- First reduction in a toy's gear train: it takes the drive from an upright motor shaft to a level axis.
- Datum: its own axis, at the plane that holds the motor's axis. Distances run along the gear's axis.
- Motor pinion: 10 teeth, module 0.5, 6 across its tips, axis at 0. It covers radii 3.7 to 9.7 of this gear. Ratio wanted: 2.4.
- Next wheel: 30 teeth, module 0.5, 10 away, from −7 to −4.8. It needs a third of this gear's speed. A 6 mm pinion on the same axis runs from −4.8 to 0.
- Fixed steel pin: 2 mm. The housing's thrust faces are at −7.32 and +0.12.
- Duty: 2,900 rpm, 3 mN m walking, about 5 when the toy's legs are held. Greased.
- 120,000 a year.

Two jobs meet here, a right-angle mesh and the next pinion, and one acetal moulding does both. Acetal runs quietly on steel and on itself with little grease.

Twenty-four face teeth give the ratio of 2.4. They stand between radii of 5.65 and 6.5 mm, about the 6 mm pitch radius, and their flanks lean more toward the rim. They are 1.1 mm high and leave 0.15 mm under the motor pinion's tips. At 5 mN m they carry 5/6 = 0.8 N.

The web behind them is 13.2 mm across and 1.25 mm thick. It stays 0.4 mm clear of both the neighbouring wheel and its pinion. Behind the web is a 10-tooth pinion 2.8 mm long, which overlaps the 2.2 mm wheel at both sides, so end play costs no tooth width. In front, a 4.2 mm hub runs to the other thrust face and keeps the gear square on its pin. The bore is 2.1 mm, free on the 2 mm pin.

CAD program (build123d, mm):

```python
"""Crown gear."""

import math
from build123d import *

X, Y, Z = Vector(1, 0, 0), Vector(0, 1, 0), Vector(0, 0, 1)
LEFT = (Y, Z, X)
DRAFT = 0.6
LEAD_IN = 0.4  # the chamfer at the mouth of a bore


def next_axis(at, distance, degrees):
    return at[0] + distance * math.cos(math.radians(degrees)), at[1] + distance * math.sin(math.radians(degrees))


MODULE, PRESSURE_ANGLE, BACKLASH = 0.5, 20, 0.12
CROWN_TEETH = 24
PINION_TEETH = 10
GEAR_HUB_D = 4.2
GEAR_PIN_D = 2
CROWN_PINION, CROWN_WEB, CROWN_TIP = (-7.2, -4.4), (-4.4, -3.15), -2.05  # along x
CROWN_D, CROWN_FLANKS = 13.2, [(5.65, 0.17, 0.44), (6.5, 0.12, 0.7)]  # radius, half tip, half root
RUN = 0.1


def spot(frame, across, along, out=0):
    return frame[0] * across + frame[1] * along + frame[2] * out


def outline(frame, corners, out, inset=0):
    """A closed outline of corners (across, along) or (across, along, radius), moved inward by inset."""
    flat = [Vector(c[0], c[1]) for c in corners]
    hand = math.copysign(1, sum(a.cross(b).Z for a, b in zip(flat, flat[1:] + flat[:1])))
    turns = []
    for before, here, after, corner in zip(flat[-1:] + flat, flat, flat[1:] + flat[:1], corners):
        u, v = (here - before).normalized(), (after - here).normalized()
        here = here + Vector(-u.Y - v.Y, u.X + v.X) * (hand * inset / (1 + u.dot(v)))
        bend = math.atan2(u.cross(v).Z, u.dot(v))
        radius = max(corner[2] - inset * hand * math.copysign(1, bend), 0.15) if len(corner) > 2 else 0
        reach = radius * math.tan(abs(bend) / 2)
        crown = here + (v - u).normalized() * (radius / math.cos(bend / 2) - radius)
        turns.append([spot(frame, p.X, p.Y, out) for p in ((here - u * reach, crown, here + v * reach) if radius else (here,))])
    edges = []
    for turn, following in zip(turns, turns[1:] + turns[:1]):
        if len(turn) > 1:
            edges.append(Edge.make_three_point_arc(*turn))
        edges.append(Edge.make_line(turn[-1], following[0]))
    return Wire(edges)


def rod(frame, at, d, start, stop, draft=0):
    """A round feature along the pull, d across at start; it narrows toward stop by draft degrees."""
    plane, length = Plane(spot(frame, *at, start), z_dir=frame[2] * (stop - start)), abs(stop - start)
    if not draft:
        return Solid.make_cylinder(d / 2, length, plane)
    return Solid.make_cone(d / 2, d / 2 - length * math.tan(math.radians(draft)), length, plane)


def lead_in(frame, at, d, face, way, size=LEAD_IN):
    """The chamfer of a bore of d whose mouth is at face; way is 1 if the bore runs on along the pull, or -1."""
    return rod(frame, at, d + 2 * size + 0.2, face - way * 0.1, face + way * (size + 0.1), 45)


def cut(*solids):
    """Takes solids out of the piece that is being built."""
    add(list(solids), mode=Mode.SUBTRACT)


def gear_face(teeth):
    """An involute gear with a tooth on its +x axis."""
    pitch, angle = MODULE * teeth / 2, math.radians(PRESSURE_ANGLE)
    base, tip, root = pitch * math.cos(angle), pitch + MODULE, pitch - 1.25 * MODULE

    def half_angle(r):
        roll = math.acos(min(base / r, 1))
        return math.degrees((math.pi * MODULE - BACKLASH) / (4 * pitch) + math.tan(angle) - angle - math.tan(roll) + roll)

    edges = []
    for k in range(teeth):
        up, down, following = ([next_axis((0, 0), r, n * 360 / teeth + side * half_angle(r)) for r in (root, base, (base + tip) / 2, tip)]
                               for n, side in ((k, -1), (k, 1), (k + 1, -1)))
        edges += [Edge.make_line(*up[:2]), Edge.make_three_point_arc(*up[1:]), Edge.make_line(up[3], down[3]),
                  Edge.make_three_point_arc(*down[:0:-1]), Edge.make_line(down[1], down[0]), Edge.make_line(down[0], following[0])]
    return Face(Wire(edges))


def toothed(teeth, x0, x1):
    return Solid.extrude(Plane.YZ.offset(x0) * gear_face(teeth), X * (x1 - x0))


def gear_bore(mouth):
    return rod(LEFT, (0, 0), GEAR_PIN_D + RUN, -10, 10), lead_in(LEFT, (0, 0), GEAR_PIN_D + RUN, mouth, -1, 0.3)


back, root = CROWN_WEB
sections = [outline((Z, X, Y), [(-foot, root), (foot, root), (tip, CROWN_TIP), (-tip, CROWN_TIP)], r) for r, tip, foot in CROWN_FLANKS]
tooth = Solid.make_loft(sections, ruled=True)
with BuildPart() as gear:
    add([toothed(PINION_TEETH, *CROWN_PINION), rod(LEFT, (0, 0), CROWN_D, back, root), rod(LEFT, (0, 0), GEAR_HUB_D, root, 0, DRAFT)])
    add([tooth.rotate(Axis.X, k * 360 / CROWN_TEETH) for k in range(CROWN_TEETH)])
    cut(*gear_bore(0))

result = gear.part
```
